A small robot's forearm is open on both flanks. One flank holds a belt drive, the other a cable run. Each needs a lid; 1,200 a year.

Datum: the wrist axis, x toward the elbow, heights from the forearm's machined face.
- The face is 82 mm high, ends in a 41 mm radius about the wrist axis and runs back to x = 170.
- M3 threads at (-36.5, 0), (12.5, ±35.5), (88, ±35.5) and (158, ±28.5). The first three lie in a cheek 4.9 mm thick, with a moving hub behind it.
- A seal 1 mm thick when closed lies between face and lid.
- Pulleys up to 26 mm across turn at x = 0 and x = 84 and reach 11 mm high.
- Free height outside is 20 mm, falling from x = 146 to 5 mm at x = 170, where the forearm folds into the next link.
- Coolant, chips and knocks from workpieces.
- Users want two M4 threads for hose clips.

The lid has to clear the pulleys, survive knocks and stay tight. I make it a sand-cast A356 shell with 3.3 mm walls, since 1,200 a year carries a pattern but no die. It is symmetrical about its long axis, so one casting fits both flanks.

The roof stands 16 mm above the forearm's face. Its inside is at 12.7, which leaves 1.7 mm over the pulleys. Toward the elbow it slopes down with the free height.

Screw heads sit 4.7 mm above the joint. An M3 × 10 then reaches 10 − 4.7 − 1 = 4.3 mm into the 4.9 mm cheek and can't touch the hub. Five recesses lie so near the rim that I open them to the side; a thin sliver of wall there wouldn't cast. Solid pillars carry the screw load to the joint face.

The two M4 threads are blind, in bosses 2 mm proud, so they open no path for coolant. The side walls have 1.1° draft and the joint face is milled. The low end wall is drawn square, outside at x = 170 and inside at x = 160.1. As cast these faces are up to 3.8 and 5.4 mm high; the pattern needs the same 1.1° on both, which is at most 0.1 mm.

CAD program (FreeCAD, mm):

```python
"""Forearm cover. x and z count from the wrist axis, y from the forearm's middle plane:
the forearm's machined face lies at y = 42, the cover's joint face at y = 43."""

import math
import FreeCAD as App
import Part
from FreeCAD import Vector

DRAFT = math.tan(math.radians(1.1))  # the walls lean so that the patterns draw
COVER_WALL = 3.3
GASKET_GAP = 1
FOREARM_COVER_SEAT = 4.7  # under the heads of the cover screws; those at the wrist must end within its thin cheeks
BOSS_D, SPOT_FACE = 9, 6.4
PITCH = {3: 0.5, 4: 0.7, 5: 0.8, 6: 1, 8: 1.25, 10: 1, 12: 1}
CLEAR = {3: 3.4, 4: 4.5, 5: 5.5, 8: 9}
BEAM_HALF, BEAM_HIGH, BEAM_ROUND = 41.5, 41, 12
FOREARM_FACE = 42
FOREARM_CROWN = 58
COVER_END = 170
FOREARM_TAPER = [(177, BEAM_HALF, 12), (146, FOREARM_CROWN, 20)]
FOREARM_SCREWS = [(-36.5, 0), *((x, s * z) for x, z in [(12.5, 35.5), (88, 35.5), (158, 28.5)] for s in (1, -1))]
FOREARM_BOSSES = [(39.5, -25), (39.5, 25)]
RECESS = 8
BOSS_RISE = 2
COVER_FACE = FOREARM_FACE + GASKET_GAP


def outline(start, end, r, y):
    """The closed wire of a side view at y: two equal rounds and their tangents."""
    a, b = Vector(start[0], y, start[1]), Vector(end[0], y, end[1])
    along = (b - a).normalize() * r
    across = Vector(0, 1, 0).cross(along)
    return Part.Wire([
        Part.LineSegment(a + across, b + across).toShape(),
        Part.Arc(b + across, b + along, b - across).toShape(),
        Part.LineSegment(b - across, a - across).toShape(),
        Part.Arc(a - across, a - along, a + across).toShape(),
    ])


def slab(start, end, y0, r0, y1, r1):
    """A side view drawn out from y0 to y1, with draft."""
    return Part.makeLoft([outline(start, end, r0, y0), outline(start, end, r1, y1)], True, True)


def post(wall):
    """The forearm's plan view drawn up, inset by the wall."""
    (foot_x, foot_y, foot_r), (top_x, top_y, top_r) = FOREARM_TAPER
    slope = math.atan2(top_y - foot_y, foot_x - top_x)
    top = Vector(top_x - top_r * math.tan(slope / 2), top_y - top_r, -70)
    foot = Vector(foot_x + foot_r * math.tan(slope / 2), foot_y + foot_r, -70)
    normals = [Vector(math.sin(a), math.cos(a), 0) for a in (0, slope / 2, slope)]
    crest = [top + n * (top_r - wall) for n in normals]
    hollow = [foot - n * (foot_r + wall) for n in reversed(normals)]
    rest = Part.makePolygon([
        hollow[2],
        Vector(200, foot_y - wall, -70),
        Vector(200, -30, -70),
        Vector(-70, -30, -70),
        Vector(-70, top_y - wall, -70),
        crest[0],
    ])
    wire = Part.Wire([
        Part.Arc(*crest).toShape(),
        Part.LineSegment(crest[2], hollow[0]).toShape(),
        Part.Arc(*hollow).toShape(),
        *rest.Edges,
    ])
    return Part.Face(wire).extrude(Vector(0, 0, 140))


def rod(d, spot, y0, y1, d_end=None):
    """A cylinder or cone along y, from y0 up to y1."""
    base, way = Vector(spot[0], y0, spot[1]), Vector(0, 1, 0)
    if d_end:
        return Part.makeCone(d / 2, d_end / 2, y1 - y0, base, way)
    return Part.makeCylinder(d / 2, y1 - y0, base, way)


def forearm_cover_skin(wall, level):
    """The forearm's rounded body above a level, inset by the wall."""
    r0, r1 = (BEAM_HIGH - wall - (y - FOREARM_FACE) * DRAFT for y in (0, 70))
    skin = slab((0, 0), (260, 0), 0, r0, 70, r1).common(post(wall))
    # the rim between the side walls and the crown
    rim = [e for e in skin.Edges if e.BoundBox.XLength > 0.1 and e.BoundBox.YMin > 1]
    skin = skin.makeFillet(BEAM_ROUND - wall, rim)
    return skin.common(Part.makeBox(COVER_END - 3 * wall + 60, 70 - level, 120, Vector(-60, level, -60)))


seat = COVER_FACE + FOREARM_COVER_SEAT

# The screws so near the rim that their recesses open to it
notches, inner_screws = FOREARM_SCREWS[:5], FOREARM_SCREWS[5:]

# Outside
shell = forearm_cover_skin(0, COVER_FACE)
floor = seat + 0.6
for x, z in notches:
    out = (x, 1.3 * z) if z else (1.3 * x, z)
    shell = shell.cut(slab((x, z), out, floor, RECESS / 2, floor + 30, RECESS / 2 + 30 * DRAFT))
for p in FOREARM_BOSSES:
    shell = shell.fuse(rod(BOSS_D + 2, p, FOREARM_CROWN - 4, FOREARM_CROWN + BOSS_RISE, BOSS_D - 0.5))
shell = shell.removeSplitter()

# Room inside, around the screw pillars and the bosses
room = forearm_cover_skin(COVER_WALL, COVER_FACE - 2)
pillar_d = RECESS + 2 * COVER_WALL
for p in FOREARM_SCREWS:
    room = room.cut(rod(pillar_d, p, COVER_FACE - 5, FOREARM_CROWN, pillar_d + 2))
for p in FOREARM_BOSSES:
    room = room.cut(rod(BOSS_D, p, FOREARM_CROWN - 9, FOREARM_CROWN, BOSS_D + 4 * DRAFT * 9))
shell = shell.cut(room)

# Screw recesses, spot faces and screw holes
for p in inner_screws:
    shell = shell.cut(rod(RECESS, p, seat, FOREARM_CROWN + 0.1))
for p in notches:
    shell = shell.cut(rod(SPOT_FACE, p, seat, seat + 1.1))
for p in FOREARM_SCREWS:
    shell = shell.cut(rod(CLEAR[3], p, COVER_FACE - 0.1, seat + 0.1))

# Accessory threads
thread_d, thread_depth = 4, 6
drill_d = thread_d - PITCH[thread_d]
drill_depth = thread_depth + 2.5 * PITCH[thread_d]
section = [
    (0, 0.1),
    (thread_d / 2, 0.1),
    (thread_d / 2, -thread_depth),
    (drill_d / 2, -thread_depth),
    (drill_d / 2, -drill_depth),
    (0, -drill_depth - 0.3 * drill_d),
    (0, 0.1),
]
profile = Part.Face(Part.makePolygon([Vector(x, y, 0) for x, y in section]))
tap = profile.revolve(Vector(0, 0, 0), Vector(0, 1, 0), 360)
for x, z in FOREARM_BOSSES:
    shell = shell.cut(tap.translated(Vector(x, FOREARM_CROWN + BOSS_RISE, z)))

result = shell.removeSplitter()
Part.show(result)
```
